This cover closes the gear room of a tiny servo, steadies its shafts and mounts it. Origin: centre of the seam below, X toward the motor, Z up; axes on Y = 0.

- Output at X -5.8: wheel 7.05 mm across up to Z 5.8, then a 4.2 mm collar up to 7.05 that needs a bearing. Arm and teeth push it sideways with up to 30 N.
- A lug on that wheel, 30 degrees wide, reaches radius 3.5 and Z 6.4, but only Z 6.1 inside radius 2.5. It points to -X at neutral and must stop after 97 degrees each way.
- Pins to steady: 0.8 mm at X 3.1, top Z 4.15; 1.0 mm at X -1.15, top Z 7.0. Their gears end at Z 1.8 and 5.8 and need 0.1 mm of float. The second pin's wheel is 7.12 mm across up to Z 3.35, with a 3.42 mm pinion above it. The motor's shaft, at X 6.4, ends at Z 2.4.
- Case below: 0.9 mm holes, 2 mm deep, 18.1 x 6.4 mm apart.
- Panel: at Z 0, screws up to 1.8 mm, 24.2 mm apart.

Keep the body within 8.5 mm of width, with the gears visible. The shop moulds polycarbonate from 1 mm. We need 200,000 a year.

A 7.12 mm wheel inside 8.5 mm leaves under 0.7 mm a side, which rules out polycarbonate here. A see-through PA6 fills 0.46 mm walls and shows the gears.

The roof stays low over the motor and rises to a round turret only at the output, with a lobe over the second pin. The collar runs in a 4.24 mm bore. A sleeve under the ceiling lengthens its land to 0.6 mm, so 30 N gives 30 / (4.2 x 0.6) = 12 MPa.

Two stops hang from the ceiling, with faces 68 degrees either side of +X. The lug's edge starts at 165 degrees, so it turns 97 before contact. Closed bosses hold the pin ends, and thrust faces at Z 1.9 and 5.9 give the gears their float.

The ears are 0.8 mm thick with 2.1 mm holes. One round peg locates the cover; three diamond pegs allow for shrinkage.

The model, in build123d:

```python
"""Gear cover. Z counts from the servo's base here, so the seam below the cover, the brief's Z 0, lies at Z 11.7."""

import math
from build123d import *

LENGTH, WIDTH, CORNER = 20, 8.3, 0.8
WALL, EDGE, INNER_EDGE, DRAFT = 0.46, 0.5, 0.2, 0.6
DECK = 11.7
ROOF = 15.8
TURRET_TOP = 18.6
ROOF_FALLS_AT, ROOF_END = 0.5, 14.3
SLOPE = math.tan(math.radians(DRAFT))
ROOF_R = ((LENGTH / 2 - ROOF_FALLS_AT) ** 2 + (ROOF - ROOF_END) ** 2) / (2 * (ROOF - ROOF_END))
LEAD_IN, FLOAT, CLEAR = 0.1, 0.1, 0.15
COLLAR_PLAY = 0.04
PIN_PRESS = 0.02
SEAT_PLAY, CRUSH, RIB_D, RIBS = 0.04, 0.1, 0.3, 6
OUTPUT_X = -5.8
OUTPUT_TO_B = 4.65
B_TO_A = 4.25
PIN_B_X = OUTPUT_X + OUTPUT_TO_B
PIN_A_X = PIN_B_X + B_TO_A
TRAVEL, OVERTRAVEL = 90, 7  # driven each way from centre, and what is left from there to the stop
PEG_HOLE = 0.9
PEG_INSET = 0.95
PEG_LENGTH = 1.8
POST_R = 0.85
PEG_PITCH = (LENGTH - 2 * PEG_INSET, WIDTH - 2 * PEG_INSET)
DIAMOND_WAIST = 0.6  # three of the four pegs are relieved to this, which gives their holes 0.15 each way
EAR_SPAN, EAR_WIDTH, EAR_SHOULDER, EAR_ROUND, EAR_THICK = 28.2, 8.0, 11.8, 1.5, 0.8
EAR_HOLE, EAR_PITCH = 2.1, 24.2  # for 1.6 to 1.8 mm self-tapping screws
EJECTOR_D, EJECTOR_AT, EJECTOR_DEPTH = 1.5, (11.0, -2.3), 0.05
TURRET_R, LOBE_R, TURRET_EDGE, TURRET_BLEND = 4.1, 2.3, 0.35, 0.4
TURRET_INSET, TURRET_CEILING, SLEEVE_D, SLEEVE_FOOT = 0.425, 18.2, 4.8, 17.9
BOSS_D, BOSS_HIGH, BOSS_EDGE = 1.8, 0.7, 0.4
STOP_ARC = 30
LUG_ARC = 30
PIN_A_D, PIN_A_FOOT, PIN_A_LONG = 0.8, 11.05, 4.8
PIN_B_D, PIN_B_FOOT, PIN_B_LONG = 1.0, 9.7, 9
WHEEL_1_TOP = 13.5
WHEEL_5_TOP = 17.5
COLLAR_D = 4.2
UP = (Align.CENTER, Align.CENTER, Align.MIN)


def level(z):
    return Plane.XY.offset(z)


def top_edges(builder):
    return builder.edges().group_by(Axis.Z)[-1]


def drafted_pin(d, long, lead_in=0, mouth=0):
    """A peg or core pin along +Z, d at its root, with a chamfered end or a flared mouth."""
    r, r_end = d / 2, d / 2 - long * SLOPE
    root = [(r + mouth, 0), (r, mouth)] if mouth else [(r, 0)]
    end = [(r_end, long - lead_in), (r_end - lead_in, long)] if lead_in else [(r_end, long)]
    with BuildPart(mode=Mode.PRIVATE) as pin:
        with BuildSketch(Plane.XZ):
            Polygon((0, 0), *root, *end, (0, long), align=None)
        revolve(axis=Axis.Z)
    return pin.part


def bore(d, long, both_ends=True):
    """A straight bore along +Z with its lead-in."""
    r, ease = d / 2, LEAD_IN / 2
    far = [(r, long - ease), (r + ease, long)] if both_ends else [(r, long)]
    with BuildPart(mode=Mode.PRIVATE) as hole:
        with BuildSketch(Plane.XZ):
            Polygon((0, 0), (r + ease, 0), (r, ease), *far, (0, long), align=None)
        revolve(axis=Axis.Z)
    return hole.part


def ribbed_peg(hole=PEG_HOLE, long=PEG_LENGTH):
    """A peg along +Z: a little slim for its hole, with crush ribs and a pointed end."""
    with BuildPart(mode=Mode.PRIVATE) as peg:
        add(drafted_pin(hole - SEAT_PLAY, long))
        with PolarLocations((hole + CRUSH - RIB_D) / 2, RIBS):
            add(drafted_pin(RIB_D, long))
        add(drafted_pin(hole + 2 * CRUSH, long, 2.5 * LEAD_IN), mode=Mode.INTERSECT)
    return peg.part


def diamond_peg():
    """A peg along +Z that is relieved along X; its two crests grip the hole along Y, as crush ribs do."""
    waist, crest = DIAMOND_WAIST / 2, RIB_D / 2
    flank = math.asin((DIAMOND_WAIST - RIB_D) / (PEG_HOLE + CRUSH - RIB_D))
    x, y = waist / math.cos(flank), waist / math.sin(flank)
    with BuildPart(mode=Mode.PRIVATE) as peg:
        with BuildSketch() as diamond:
            Polygon((x, 0), (0, y), (-x, 0), (0, -y), align=None)
            fillet([v for v in diamond.vertices() if abs(v.Y) > y / 2], crest)
            fillet([v for v in diamond.vertices() if abs(v.X) > waist], waist)
        extrude(amount=PEG_LENGTH)
        draft(peg.faces().sort_by(Axis.Z)[1:-1], Plane.XY, DRAFT)
        add(drafted_pin(PEG_HOLE + 2 * CRUSH, PEG_LENGTH, 2.5 * LEAD_IN), mode=Mode.INTERSECT)
    return peg.part


def cover_pegs():
    """A cover's four pegs, along +Z. The round one, at the output end, locates it; the diamonds are relieved toward that one, so unequal shrinkage doesn't bind them."""
    first, *others = (corner.position for corner in GridLocations(*PEG_PITCH, 2, 2).local_locations)
    with BuildPart(mode=Mode.PRIVATE) as pegs:
        add(Pos(first) * ribbed_peg())
        with Locations(*[Plane(corner, x_dir=corner - first, z_dir=(0, 0, 1)) for corner in others]):
            add(diamond_peg())
    return pegs.part


def sector(r0, r1, middle, arc):
    with BuildSketch(mode=Mode.PRIVATE) as face:
        with BuildLine():
            inner = CenterArc((0, 0), r0, middle - arc / 2, arc)
            outer = CenterArc((0, 0), r1, middle - arc / 2, arc)
            Line(inner @ 0, outer @ 0)
            Line(inner @ 1, outer @ 1)
        make_face()
    return face.sketch


def case_block(high, inset=0):
    """The case's outline drawn up from a seam at z = 0, with draft."""
    with BuildPart(mode=Mode.PRIVATE) as block:
        with BuildSketch():
            RectangleRounded(LENGTH - 2 * inset, WIDTH - 2 * inset, CORNER - inset)
        extrude(amount=high, taper=DRAFT)
    return block.part


def case_room(high):
    """The room inside the walls, from a seam at z = 0, less the four corner posts."""
    with BuildPart(mode=Mode.PRIVATE) as room:
        with BuildSketch():
            Rectangle(LENGTH - 2 * WALL, WIDTH - 2 * WALL)
        extrude(amount=high, taper=DRAFT)
        with GridLocations(*PEG_PITCH, 2, 2):
            Cone(POST_R, POST_R + high * SLOPE, high, align=UP, mode=Mode.SUBTRACT)
        fillet([e for e in room.edges() if e.bounding_box().size.Z > high / 2], INNER_EDGE + 0.05)
    return room.part


def roof_height(x, inset=0):
    return ROOF - ROOF_R + math.sqrt((ROOF_R - inset) ** 2 - max(x - ROOF_FALLS_AT, 0) ** 2)


def under_roof(block, inset=0, edge=0):
    """What lies under the arched roof, of a block that stands on the deck."""
    far = LENGTH / 2 + 1
    with BuildPart(mode=Mode.PRIVATE) as body:
        add(Pos(0, 0, DECK) * block)
        with BuildSketch(Plane.XZ):
            with BuildLine():
                Polyline((ROOF_FALLS_AT, ROOF - inset), (-far, ROOF - inset), (-far, DECK - 1), (far, DECK - 1), (far, roof_height(far, inset)))
                TangentArc((ROOF_FALLS_AT, ROOF - inset), (far, roof_height(far, inset)), tangent=(1, 0))
            make_face()
        extrude(amount=WIDTH, both=True, mode=Mode.INTERSECT)
        if edge:
            fillet([e for e in body.edges() if e.bounding_box().min.Z > DECK + 1 and abs((e @ 0.5).X - ROOF_FALLS_AT) > 0.01], edge)
    return body.part


def turret(inset, foot, top, edge):
    """The round turret over the output gear, blended into the lobe over pin B."""
    with BuildPart(mode=Mode.PRIVATE) as body:
        with BuildSketch(level(foot)) as plan:
            with Locations((OUTPUT_X, 0)):
                Circle(TURRET_R - inset)
            with Locations((PIN_B_X, 0)):
                Circle(LOBE_R - inset)
            fillet([v for v in plan.vertices() if abs(v.Y) > 1], TURRET_BLEND + inset)
        extrude(amount=top - foot, taper=DRAFT)
        if edge:
            fillet(top_edges(body), edge)
    return body.part


def ear_outline():
    with BuildSketch(mode=Mode.PRIVATE) as outline:
        with BuildLine():
            for side in (1, -1):
                end = ThreePointArc((side * EAR_SHOULDER, -side * EAR_WIDTH / 2), (side * EAR_SPAN / 2, 0), (side * EAR_SHOULDER, side * EAR_WIDTH / 2))
                Line(end @ 1, (-side * EAR_SHOULDER, side * EAR_WIDTH / 2))
        make_face()
        fillet(outline.vertices(), EAR_ROUND)
    return outline.sketch


with BuildPart() as cover:
    add(under_roof(case_block(TURRET_TOP - DECK), 0, EDGE))
    add(turret(0, ROOF - 2 * EDGE, TURRET_TOP, TURRET_EDGE))
    with BuildPart(mode=Mode.ADD) as ears:
        with BuildSketch(level(DECK)):
            add(ear_outline())
        extrude(amount=EAR_THICK, taper=2 * DRAFT)
        fillet(top_edges(ears), INNER_EDGE)
        with GridLocations(EAR_PITCH, 0, 2, 1):
            add(Pos(0, 0, DECK) * bore(EAR_HOLE, EAR_THICK), mode=Mode.SUBTRACT)
        with Locations((*EJECTOR_AT, DECK), (-EJECTOR_AT[0], -EJECTOR_AT[1], DECK)):
            Cylinder(EJECTOR_D / 2, EJECTOR_DEPTH, align=UP, mode=Mode.SUBTRACT)
    # closed bosses over the pins
    for x, foot in ((PIN_A_X, roof_height(PIN_A_X)), (PIN_B_X, TURRET_TOP)):
        with BuildPart(mode=Mode.ADD) as boss:
            add(Pos(x, 0, foot - 0.2) * drafted_pin(BOSS_D, BOSS_HIGH + 0.2))
            fillet(top_edges(boss), BOSS_EDGE)
    # the room for the gears
    add(under_roof(case_room(TURRET_TOP - DECK), WALL, INNER_EDGE), mode=Mode.SUBTRACT)
    add(turret(TURRET_INSET, DECK, TURRET_CEILING, LEAD_IN), mode=Mode.SUBTRACT)
    # a thrust boss over gear 4, and half a one over gear 1, where gear 4's wheel leaves room
    thrust = WHEEL_5_TOP + FLOAT
    add(Pos(PIN_B_X, 0, TURRET_CEILING) * Rot(180, 0, 0) * drafted_pin(BOSS_D, TURRET_CEILING - thrust))
    with BuildSketch(level(roof_height(PIN_A_X, WALL / 2))):
        add(Pos(PIN_A_X, 0) * sector(PIN_A_D / 2 + CLEAR, PIN_A_D / 2 + CLEAR + WALL, 0, 180))
    extrude(amount=WHEEL_1_TOP + FLOAT - roof_height(PIN_A_X, WALL / 2), taper=DRAFT)
    # two stops for the output's lug; their undersides keep the output gear in
    with BuildSketch(level(thrust)):
        for side in (1, -1):
            add(Pos(OUTPUT_X, 0) * sector(COLLAR_D / 4, TURRET_R - WALL / 2, side * (180 - TRAVEL - OVERTRAVEL - LUG_ARC / 2 - STOP_ARC / 2), STOP_ARC))
    extrude(amount=TURRET_CEILING - thrust)
    # plain bearing for the output's collar; a sleeve under the ceiling lengthens it
    add(Pos(OUTPUT_X, 0, TURRET_CEILING) * Rot(180, 0, 0) * drafted_pin(SLEEVE_D, TURRET_CEILING - SLEEVE_FOOT))
    add(Pos(OUTPUT_X, 0, SLEEVE_FOOT) * bore(COLLAR_D + COLLAR_PLAY, TURRET_TOP - SLEEVE_FOOT), mode=Mode.SUBTRACT)
    add(Pos(OUTPUT_X, 0, thrust) * bore(COLLAR_D + COLLAR_PLAY + LEAD_IN, SLEEVE_FOOT - thrust, both_ends=False), mode=Mode.SUBTRACT)
    # seats for the pins
    for x, d, mouth, top in ((PIN_A_X, PIN_A_D, roof_height(PIN_A_X, WALL) - LEAD_IN / 2, PIN_A_FOOT + PIN_A_LONG), (PIN_B_X, PIN_B_D, thrust, PIN_B_FOOT + PIN_B_LONG)):
        add(Pos(x, 0, mouth) * bore(d - PIN_PRESS, top + CLEAR - mouth, both_ends=False), mode=Mode.SUBTRACT)
    add(Pos(0, 0, DECK) * Rot(180, 0, 0) * cover_pegs())

result = cover.part
```
